- Carries the two rear castors of a lifting robot, and rocks about a pivot midway between them so that both stay on the floor.
- Datum: the pivot's axis. A steel boss 50 mm in diameter sits there for good.
- Castor swivel axes: 280 mm to each side, and 12.5 mm forward of the beam's middle plane. Their top plates, 112 mm square and 8 mm thick, have their upper faces 40 mm above the datum.
- Between beam and castor comes a 10 mm steel shelf, 116 mm wide along the beam, which can be notched and welded.
- Load: 3.2 kN up at each castor, up to 30 mm off its axis.
- Swing: 2.5° each way, ended by rubber buffers 30 mm in diameter, 245 mm to each side, with faces 84 mm above the datum.
- 200 a year.

The beam is a lever loaded at both ends, so an upright plate uses the steel best. It is laser-cut from 15 mm S355. At the pivot it is 84 mm deep with a 50.2 mm hole: 3200 x 310 / 13,900 mm³ = 71 MPa, before the boss helps.

Each arm has to rise over the castor's plate. Its lower edge steps up to a tongue that sits in the shelf's notch, and the neck there is 32 mm deep: 3200 x 100 / (15 x 31.7² / 6) = 127 MPa. This edge is in tension, so the inner corner has an R20 blend.

A castor also twists the neck, most of all when the robot backs and the wheel swings forward of its axis, as its load then lies 12.5 + 30 = 42.5 mm off the plate's middle: 3200 x 42.5 / (0.25 x 31.7 x 15²) = 76 MPa of shear, with 3200 x 70 / (15 x 31.7² / 6) = 89 MPa of bending. Together they make √(89² + 3 x 76²) = 159 MPa, under half of the steel's 355 MPa yield strength.

The upper edge lies 72.7 mm above the pivot. At 2.5° it has risen 11 mm at the buffer's outer rim and just meets the rubber. The plate ends 40 mm beyond each swivel axis, over the shelf.

The model, in build123d:

```python
"""Castor beam, lying flat: the origin is on the pivot's axis, which runs along z, and y points up.
PLATFORM, CASTOR_H, PIVOT_Z and ARM_LOW are heights above the floor."""

import math
from functools import cache
from build123d import *

PLATFORM = 195
PLATFORM_T = 6
CASTOR = (550, 280)
CASTOR_H = 125
SHELF, SHELF_T, SHELF_NOTCH = (116, 122), 10, 20
PIVOT_Z = 85
SWING = 2.5
CARRIER_T = 15
ARM_EYE = (35, 42)
ARM_LOW = 100
ARM_KNEE = 28
ARM_NECK, ARM_NECK_R = 12, 20
BOSS_D = 50
BUFFER_D = 30
BUFFER_H = 20
BUFFER_EDGE = 2
BEAM_BUFFER = 245
TAB_PLAY = 0.2
CUT = Mode.SUBTRACT


def outline(*points, mode=Mode.ADD):
    """A polygon, whichever way round its corners are given."""
    area = sum(a[0] * b[1] - a[1] * b[0] for a, b in zip(points, points[1:] + points[:1]))
    Polygon(*(points if area > 0 else points[::-1]), align=None, mode=mode)


def land(reach):
    """How high above its pivot an arm's edge lies, to meet the buffer at that reach at the end of its swing."""
    swing, rim = math.radians(SWING), reach + BUFFER_D / 2 - BUFFER_EDGE
    return round((PLATFORM - PLATFORM_T - BUFFER_H - PIVOT_Z - rim * math.tan(swing)) * math.cos(swing), 1)


def arm_neck(reach):
    """Where an arm's lower edge, which is in tension, blends into its tongue."""
    return reach - SHELF[0] / 2 - ARM_NECK, CASTOR_H + 1 - PIVOT_Z


def castor_arm(reach, buffer):
    """An arm from its pivot to a castor, upper edge first. It lies on the castor's shelf, with a tongue in the shelf's notch."""
    (eye, r), top, low, edge = ARM_EYE, land(buffer), ARM_LOW - PIVOT_Z, reach - SHELF[0] / 2
    seat, (neck, tongue) = CASTOR_H + SHELF_T - PIVOT_Z, arm_neck(reach)
    return [(eye, r), (110, top), (buffer + 20, top), (reach + 40, seat + 6), (reach + 40, seat),
            (edge + SHELF_NOTCH, seat), (edge + SHELF_NOTCH, tongue), (neck, tongue), (edge - ARM_KNEE, low), (eye, -r)]


@cache
def make_castor_beam():
    arm, (neck, tongue) = castor_arm(CASTOR[1], BEAM_BUFFER), arm_neck(CASTOR[1])
    with BuildPart() as beam:
        with BuildSketch():
            outline(*arm, *[(-y, z) for y, z in arm[::-1]])
            fillet([vertices().sort_by_distance((s * neck, tongue))[0] for s in (1, -1)], ARM_NECK_R)
            Circle((BOSS_D + TAB_PLAY) / 2, mode=CUT)
        extrude(amount=CARRIER_T / 2, both=True)
    return beam.part


result = make_castor_beam()
```
